- Fixes one of four posts under an equipment deck to a frame rail, so that the deck lifts off whole.
- Post: steel tube 30 x 30 x 2 mm, upright, closed at the top by the deck.
- Rail: 40 mm wide, flat on top, with an M10 thread on its centre line 32 mm from the post's axis.
- Bolt: flange head 22 mm across, tightened from above with a socket.
- Load: a quarter of 42 kg (28 kg of deck and equipment, 14 kg of body covers that hang on it) at five times gravity, 0.52 kN up or down.
- Wet, muddy, shaken.
- 1,600 a year.

With a single bolt beside the post, the foot is a short plate in bending. I cut it from 5 mm S235 and weld the post on. It has no folds, and the same piece serves all four corners, turned round at the rear.

It is as wide as the rail, 40 mm, and 68 mm long. That leaves 5 mm around the post on three sides for the weld, and 10 mm of metal beyond the bolt hole. At 32 mm from the axis, the bolt's flange clears the post by 6 mm.

Upward load bends the plate between bolt and post: 520 N x 17 mm over 40 x 5² / 6 = 167 mm³ is 53 MPa. The bolt hole is 12 mm, 2 mm over the thread, because four welded posts never stand exactly where four threads do. An 8 mm hole under the post lets wash water out before the welded deck is powder coated.

The part in build123d (millimetres):

```python
"""Post foot."""

import math
from build123d import *

FOOT_T, FOOT_BOLT = 5, 32


def sin(a):
    return math.sin(math.radians(a))


def tan(a):
    return math.tan(math.radians(a))


def outline(points):
    """A face through (x, y) corners; a third number rounds that corner."""
    edges, marks = [], []
    for before, p, after in zip([points[-1], *points], points, [*points[1:], points[0]]):
        corner = Vector(*p[:2])
        u, v = (Vector(*before[:2]) - corner).normalized(), (Vector(*after[:2]) - corner).normalized()
        if len(p) > 2:
            half = u.get_angle(v) / 2
            a, b = corner + u * (p[2] / tan(half)), corner + v * (p[2] / tan(half))
            edges.append(Edge.make_three_point_arc(a, corner + (u + v).normalized() * (p[2] / sin(half) - p[2]), b))
        marks.append((a, b) if len(p) > 2 else (corner, corner))
    edges += [Edge.make_line(a[1], b[0]) for a, b in zip(marks, [*marks[1:], marks[0]]) if (a[1] - b[0]).length > 1e-6]
    face = Face(Wire(edges))
    return face if face.normal_at().Z > 0 else -face


with BuildPart() as foot:
    with BuildSketch():
        add(outline([(-FOOT_BOLT - 16, -20, 5), (20, -20, 3), (20, 20, 3), (-FOOT_BOLT - 16, 20, 5)]))
        with Locations((-FOOT_BOLT, 0)):
            Circle(12 / 2, mode=Mode.SUBTRACT)
        Circle(4, mode=Mode.SUBTRACT)  # drains the post
    extrude(amount=FOOT_T)

result = foot.part
```
